An optical angle encoder at the end of a shaft needs a surround that keeps out dust and knocks. Heights count from the frame's flat outer face.
- A bearing flange, 120 across and 6 high, stands on that face. The part centres on it and is held by four M4 on radius 75, at 45° to the vertical.
- Two read heads sit on the flange, below and above the shaft: 26 wide, out to radius 58, from 6 to 20 high. They go in after this part, the lower one with its 8 mm lead and plug attached. The lead leaves downward, 13.5 high, through a slit rubber grommet 12 wide and 19 high, which is pushed in from the front.
- The shaft ends at 26.5, and a turning cap on it reaches 29.5.
- A 2.7 mm sheet cover, 132 across with a 64 mm tab to the lower side, lies at 26.5 on six M3 screws. It should end up flush.
- 40 a year.

Since the heads arrive last, everything they need must be open from the front. Recesses in the 112 mm bore give each head 4 mm at its sides and 1.5 behind it. A 12 mm notch runs from the rim down past the lead, so the lead drops in with its plug on. The grommet follows and fills the notch round the lead, with its inner lip in the 1.5 mm behind the head. The cover's tab then shuts it in.

The part is 29.5 mm high, level with the turning cap, and the cover lies in a recess 3 deep. At the bottom a 120.1 bore fits over the bearing flange.

It is turned from 6061 to 162 mm, then milled to a 138 mm square, down to a 3 mm round flange. The square's corners keep the metal that the four long M4 screws pass through, with their heads sunk. The flats take off metal that nothing needs, and leave 13 mm beside the bore. Tumbling softens the edges before anodising.

CAD program (CadQuery, mm):

```python
"""Encoder housing. z points away from the frame, whose outer face lies at z = 21; x points down."""

import math
import cadquery as cq

PITCH = {2: 0.4, 3: 0.5, 4: 0.7, 5: 0.8, 6: 1.0, 8: 1.25, 10: 1.5}
CLEARANCE = {3: 3.4, 4: 4.5, 5: 5.5, 6: 6.6, 8: 9.0, 10: 11.0}
POINT = 0.3  # height of a drill's point, in diameters
LEAD = 0.5  # lead-in chamfer of every bore and spigot
EASY = 0.1  # more room in a bore that a key or screws locate
SHEET_PLAY = 0.8  # of a cut cover in its recess, on the diameter


def top(z):
    return cq.Workplane("XY", origin=(0, 0, z))


def polar(r, angle):
    return r * math.cos(math.radians(angle)), r * math.sin(math.radians(angle))


def circle_of(count, r, start=0):
    return [polar(r, start + 360 * k / count) for k in range(count)]


def tapped(size, depth):
    """The tool for a blind tapped hole; threads are plain, at their major diameter."""
    r, core = size / 2, (size - PITCH[size]) / 2
    drill_depth = depth + 3 * PITCH[size]
    return (
        cq.Workplane("XZ")
        .polyline([
            (0, 0), (r, 0), (r, -depth), (core, -depth), (core, -drill_depth),
            (0, -drill_depth - POINT * 2 * core),
        ])
        .close()
        .revolve(360, (0, 0), (0, 1))
    )


BEARING_WIDE = 12
CARTRIDGE_LIP = 3
CARTRIDGE_SEAT = 21
CARTRIDGE_END = CARTRIDGE_LIP + 2 * BEARING_WIDE
PILOT_D = 120
THREAD_LONG = 10
FLOAT = 3  # room behind the single bearing, for the wave spring that takes up its play
NOTCH_WIDE = 12
HUB_LONG = 19
HEAD_TO = 58
HEAD_HALF = 13
TILT_HUB_Z = CARTRIDGE_LIP + FLOAT + BEARING_WIDE
TILT_HEAD_Z = CARTRIDGE_END
HEAD_LEAD = 7.5
NOTCH_FLOOR = HEAD_LEAD - NOTCH_WIDE / 2
ENCODER_NUT_Z = TILT_HUB_Z + HUB_LONG
SHAFT_CAP_Z = ENCODER_NUT_Z + THREAD_LONG + LEAD
HOUSING_D, HOUSING_SQUARE, HOUSING_FLANGE, HOUSING_BORE = 162, 138, 3, 112
HOUSING_END = SHAFT_CAP_Z + 3
HOUSING_SCREWS = circle_of(4, 75, 45)
ENCODER_COVER_D, ENCODER_TAB_HALF = 132, 32
ENCODER_COVER_SCREWS = [*(polar(61, a) for a in (90, 150, 210, 270)), (61.5, -26), (61.5, 26)]
TILT_NOTCH_DEEP = SHAFT_CAP_Z - TILT_HEAD_Z - NOTCH_FLOOR

PILOT_R = (PILOT_D + EASY) / 2
ENCODER_HOUSING = [
    (PILOT_R, CARTRIDGE_SEAT + LEAD), (PILOT_R + LEAD, CARTRIDGE_SEAT),
    (HOUSING_D / 2, CARTRIDGE_SEAT), (HOUSING_D / 2, HOUSING_END), (HOUSING_BORE / 2, HOUSING_END),
    (HOUSING_BORE / 2, CARTRIDGE_END + 0.5), (PILOT_R, CARTRIDGE_END + 0.5),
]


def lead_notch():
    """Open to the rim, so a read head goes in with its lead and plug on"""
    long = HOUSING_SQUARE / 2 - HEAD_TO
    return top(SHAFT_CAP_Z).center(HEAD_TO + long / 2, 0).rect(long, NOTCH_WIDE).extrude(-TILT_NOTCH_DEEP)


def around_square():
    deep = HOUSING_END - CARTRIDGE_SEAT - HOUSING_FLANGE
    square = top(HOUSING_END).rect(HOUSING_SQUARE, HOUSING_SQUARE).extrude(-deep)
    return top(HOUSING_END).circle(HOUSING_D / 2 + 1).extrude(-deep).cut(square)


def head_rooms():
    """Recesses in the bore, round the read heads"""
    start, end = 44, HEAD_TO + 1.5
    middle = (start + end) / 2
    return (
        top(HOUSING_END)
        .pushPoints([(middle, 0), (-middle, 0)])
        .rect(end - start, 2 * (HEAD_HALF + 4))
        .extrude(-(HOUSING_END - CARTRIDGE_END))
        .edges("|Z")
        .fillet(4)
    )


def encoder_cover(play=0):
    """A disc with a tab that runs out to the housing's lower edge."""
    r, tab = (ENCODER_COVER_D + play) / 2, (HOUSING_SQUARE / 2, ENCODER_TAB_HALF + play / 2)
    angle = math.degrees(math.atan2(tab[1], tab[0]) + math.acos(r / math.hypot(*tab)))
    return (
        top(HOUSING_END)
        .moveTo(*polar(r, -angle))
        .threePointArc((-r, 0), polar(r, angle))
        .lineTo(*tab)
        .lineTo(tab[0], -tab[1])
        .close()
        .extrude(-(HOUSING_END - SHAFT_CAP_Z))
    )


housing = (
    cq.Workplane("XZ")
    .polyline(ENCODER_HOUSING)
    .close()
    .revolve(360, (0, 0), (0, 1))
    .cut(around_square())
    .cut(encoder_cover(SHEET_PLAY))
    .cut(head_rooms())
    .cut(lead_notch())
    .copyWorkplane(top(HOUSING_END))
    .pushPoints(HOUSING_SCREWS)
    .cboreHole(CLEARANCE[4], 9, 4.5)
)
for x, y in ENCODER_COVER_SCREWS:
    housing = housing.cut(tapped(3, 7).translate((x, y, SHAFT_CAP_Z)))

result = housing
```
